This part joins an oil skimmer's housing and its hanging arm to a tank lid.

Datum: x from the housing's pulley side, y from the middle of its feet, z up from the lid.

- Tank bolts, M6 or 1/4 in, at x 44.5, y ±46.
- Housing feet above, 108 x 112 mm, with slots of 7.9 x 12.7 mm, long in y, for the same tank bolts, and 6.6 mm holes at x 87, y ±46; nuts go on from above, and the underside stays flat.
- Arm: a tube of 18 mm, bore 13 mm, at x -19.5, y 18.2. Two lugs on its top, 6 mm wide and 3 mm high, lie on its ±y sides. A spring in it pushes up with 42 N.
- Belt runs pass 18.2 mm to either side of the tube's axis in y.
- An oil chute passes above, y -32.5 to 31.5: underside at z 17 at x = 0, falling 5 degrees towards +x. Carry it near x 16.
- Knock: 50 N sideways, 267 mm under the lid.
- Wet with coolant; 1,500 a year.

The knock decides the thickness. A tongue must reach the tube between the belt's runs, and 30 mm of width leaves 3.2 mm to each. In 4 mm 304 it sees 50 × 269 / 80 mm³ = 168 MPa; 3 mm would give 299 MPa, above the yield of 230.

The plate is laser cut to the outline of the housing's feet, with 4 mm fillets at the tongue's root. Slots of 7.9 x 12.7 mm take either size of tank bolt and forgive drilling error. Two small slots in the tongue take the tube's lugs with 0.2 mm of play and set it square for welding. The metal between them closes the bore and carries the spring.

The chute's rest costs no extra piece: a tab 10 mm wide is bent up out of its own window, with a relief at each side of the bend. Its top is cut at 5 degrees to lie flat under the chute. Holes of 6 mm take clinch studs, which sink flush and leave the underside flat.

The part in FreeCAD (millimetres):

```python
"""Arm plate."""

import FreeCAD as App
import Part
from FreeCAD import Vector
from math import asin, cos, degrees, radians, sqrt, tan

SHEET = 1.5
PLATE = 4
MOUNT_Z = 286
BOX_W = 108
BELT_X = -19.5
BELT_Y = 64
BELT_T = 0.05
HEAD_Z = 381
HEAD_DRUM = 38
TAIL_DRUM = 32
TAIL_FLANGE = 38
TAIL_Z = TAIL_FLANGE / 2
CENTRES = HEAD_Z - TAIL_Z
BELT_LEAN = degrees(asin((HEAD_DRUM - TAIL_DRUM) / 2 / CENTRES))
TROUGH_W = 64
TROUGH_Z = 303
FALL = 5
APEX = 42.5
TROUGH_Y = BELT_Y - (HEAD_DRUM + BELT_T) / 2 + (HEAD_Z - TROUGH_Z - APEX) * tan(radians(BELT_LEAN))
BASE_W, FOOT_W, FOOT_R = 68, 112, 5
BASE_Y = TROUGH_Y - TROUGH_W / 2 - SHEET + BASE_W / 2  # the oil chute lies against the wall that rises from the housing's foot on the -y side
SLOT_X, SLOT_W, SLOT_L, BOLT_SPAN, STUD_X = 44.5, 7.9, 12.7, 92, 87  # slots for M6 or 1/4 in tank bolts
TONGUE_W, TONGUE_L, TONGUE_R, TONGUE_Y = 30, 31, 14, BELT_Y - BASE_Y
REST_X, REST_Y, REST_W, WINDOW_L = 16, 0, 10, 32  # a tab, bent up out of the window, carries the chute
TUBE_D = 18
TUBE_BORE = 13
LUG_W = 6
LUG_PLAY = 0.2


def upright_edges(shape):
    """Edges that run through the thickness of the flat plate."""
    return [e for e in shape.Edges if abs(e.CenterOfMass.z - PLATE / 2) < 0.01]


def rounded_plate(x, y, length, width, radius):
    """Plate with rounded corners, from its low corner."""
    box = Part.makeBox(length, width, PLATE, Vector(x, y, 0))
    return box.makeFillet(radius, upright_edges(box))


def slot(x, y, length, width):
    """Slot along Y, as deep as the plate, about its centre."""
    r, h = width / 2, (length - width) / 2
    a, b = Vector(x + r, y - h, 0), Vector(x + r, y + h, 0)
    c, d = Vector(x - r, y + h, 0), Vector(x - r, y - h, 0)
    outline = Part.Wire([
        Part.LineSegment(a, b).toShape(),
        Part.Arc(b, Vector(x, y + length / 2, 0), c).toShape(),
        Part.LineSegment(c, d).toShape(),
        Part.Arc(d, Vector(x, y - length / 2, 0), a).toShape(),
    ])
    return Part.Face(outline).extrude(Vector(0, 0, PLATE))


def foot():
    """Outline and mounting slots that the housing's feet and this plate share."""
    outline = rounded_plate(0, -FOOT_W / 2, BOX_W, FOOT_W, FOOT_R)
    return outline.cut([slot(SLOT_X, y, SLOT_L, SLOT_W) for y in (-BOLT_SPAN / 2, BOLT_SPAN / 2)])


def flat_arm_plate():
    # the tongue reaches in between the belt's runs
    tongue = rounded_plate(-TONGUE_L, TONGUE_Y - TONGUE_W / 2, 2 * TONGUE_L, TONGUE_W, TONGUE_R)
    flat = foot().fuse(tongue).removeSplitter()
    flat = flat.makeFillet(PLATE, [
        e for e in upright_edges(flat)
        if abs(e.CenterOfMass.x) < 0.01 and abs(e.CenterOfMass.y - TONGUE_Y) < TONGUE_W
    ])
    reach = (TUBE_D + TUBE_BORE * cos(asin(LUG_W / TUBE_BORE))) / 2  # between the middles of the tube's lugs
    lug_w, lug_l = LUG_W + LUG_PLAY, TUBE_D - reach + LUG_PLAY
    cuts = [
        Part.makeBox(lug_w, lug_l, PLATE, Vector(BELT_X - lug_w / 2, y - lug_l / 2, 0))
        for y in (TONGUE_Y - reach / 2, TONGUE_Y + reach / 2)
    ]
    window_w = REST_W + 2 * PLATE
    cuts.append(Part.makeBox(window_w, WINDOW_L, PLATE, Vector(REST_X - window_w / 2, REST_Y - WINDOW_L, 0)))
    for side in (-1, 1):
        cuts.append(slot(REST_X + side * (REST_W + PLATE) / 2, REST_Y, 2 * PLATE, PLATE))  # bend reliefs
    return flat.cut(cuts).removeSplitter()


def rest():
    """The bent tab, with its top still square."""
    inner, outer = PLATE, 2 * PLATE
    top = TROUGH_Z - MOUNT_Z

    def at(y, z):
        return Vector(REST_X - REST_W / 2, REST_Y + y, z)

    def bend(r):
        return Part.Arc(at(0, outer - r), at(-r / sqrt(2), outer - r / sqrt(2)), at(-r, outer)).toShape()

    section = Part.Wire([
        Part.LineSegment(at(PLATE, 0), at(0, 0)).toShape(),
        bend(outer),
        Part.LineSegment(at(-outer, outer), at(-outer, top)).toShape(),
        Part.LineSegment(at(-outer, top), at(-inner, top)).toShape(),
        Part.LineSegment(at(-inner, top), at(-inner, outer)).toShape(),
        bend(inner),
        Part.LineSegment(at(0, PLATE), at(PLATE, PLATE)).toShape(),
        Part.LineSegment(at(PLATE, PLATE), at(PLATE, 0)).toShape(),
    ])
    return Part.Face(section).extrude(Vector(REST_W, 0, 0))


upright = REST_Y - 1.5 * PLATE
above = Part.makeBox(2 * REST_W, 2 * PLATE, PLATE, Vector(REST_X - REST_W, upright - PLATE, 0))
above.Placement = App.Placement(Vector(0, 0, TROUGH_Z - MOUNT_Z), App.Rotation(Vector(0, 1, 0), FALL))
tab = rest().cut(above)  # its top falls with the chute

plate = flat_arm_plate().fuse(tab).removeSplitter()
plate = plate.cut([
    Part.makeCylinder(3, PLATE, Vector(STUD_X, y, 0)) for y in (-BOLT_SPAN / 2, BOLT_SPAN / 2)
])  # M6 clinch studs

result = plate
Part.show(result)
```
